The steered camera on our multirotor is nose-heavy about its yaw axis: the turning parts have about 1.8 kg mm too much in front. This piece must balance them to within 0.15 kg mm, so that the small yaw motor need not fight every sideways gust.

It goes on the back of a 3 mm wall whose rear face is 30.5 mm behind the yaw axis. On the wall's other side is the roll motor, with three M2 threads, 3.8 mm deep, on a radius of 9.5 mm; the same screws are to hold motor, wall and weight. The camera's leads pass through the 6 mm bores of the motor and the wall, and through this piece in a rubber sleeve 8 mm outside. The cargo box stands 90 mm behind the yaw axis. It hangs in the open, in rain. 50 a year.

Balance is mass times distance, so a dense disc set behind the wall does it in little room. It is a slice of 303 stainless bar, which stands the rain, 30 mm across and 10 mm thick.

Less its holes and chamfers it holds 6,400 mm³, or about 51 g. Its middle lies 30.5 + 5 = 35.5 mm behind the yaw axis, which gives 51 x 35.5 = 1.8 kg mm, as asked. Aluminium of the same size would give only a third of that.

The 8 mm bore takes the sleeve, and 0.5 mm chamfers keep its edges from cutting the rubber. Three 2.4 mm holes on the 9.5 mm radius let M2 x 16 screws pass through 10 mm of steel and the 3 mm wall, and reach 3 mm into the motor. The disc is turned, drilled in a jig and blackened.

CAD program (build123d, mm):

```python
"""Yaw weight. The roll motor's three screws hold it, and the leads pass through it in a sleeve. z = 0 is its rear face, under the screws' heads; z points forward, and the face at z = 10 lies on the wall."""

from math import cos, hypot, radians, sin
from build123d import *

CLEAR = {2: 2.4, 3: 3.4, 4: 4.5, 5: 5.5, 6: 6.6, 8: 8.4}
LEAD_D = 8
YAW_WEIGHT_D = 30
YAW_WEIGHT_T = 10
SERVO_BASE_R = 9.5
TOP = (Align.CENTER, Align.CENTER, Align.MAX)


def outline(points, plane=Plane.XY):
    """A closed sketch through (x, y), or (x, y, corner radius)."""
    with BuildSketch(plane) as sketch:
        Polygon(*[p[:2] for p in points], align=None)
        for p in points:
            if len(p) > 2:
                fillet(sketch.vertices().sort_by_distance((p[0], p[1], 0))[0], p[2])
    return sketch.sketch


def chamfered(points):
    """The corners of a turned section: (r, z), or (r, z, chamfer)."""
    out = []
    for k, p in enumerate(points):
        if len(p) == 2:
            out.append(p)
            continue
        for q in (points[k - 1], points[(k + 1) % len(points)]):
            share = p[2] / hypot(q[0] - p[0], q[1] - p[1])
            out.append((p[0] + (q[0] - p[0]) * share, p[1] + (q[1] - p[1]) * share))
    return out


def section(points):
    return outline(chamfered(points), Plane.XZ)


def face_at(origin, normal):
    """A place on a face: z points out of the material."""
    return Location(Plane(origin, z_dir=normal))


def on(z, points, up=1):
    return [face_at((x, y, z), (0, 0, up)) for x, y in points]


def ring(radius, count, start=0):
    return [(radius * cos(radians(start + 360 * k / count)), radius * sin(radians(start + 360 * k / count))) for k in range(count)]


def bore(places, d, depth, above=0):
    with Locations(*[place * Pos(0, 0, above) for place in places]):
        Cylinder(d / 2, depth + above, align=TOP, mode=Mode.SUBTRACT)


SERVO_BASE_HOLES = ring(SERVO_BASE_R, 3, 90)
YAW_WEIGHT_SECTION = [(LEAD_D / 2, 0, 0.5), (YAW_WEIGHT_D / 2, 0, 0.5), (YAW_WEIGHT_D / 2, YAW_WEIGHT_T, 0.5), (LEAD_D / 2, YAW_WEIGHT_T, 0.5)]

with BuildPart() as weight:
    revolve(section(YAW_WEIGHT_SECTION), Axis.Z)
    bore(on(YAW_WEIGHT_T, SERVO_BASE_HOLES), CLEAR[2], YAW_WEIGHT_T)

result = weight.part
```
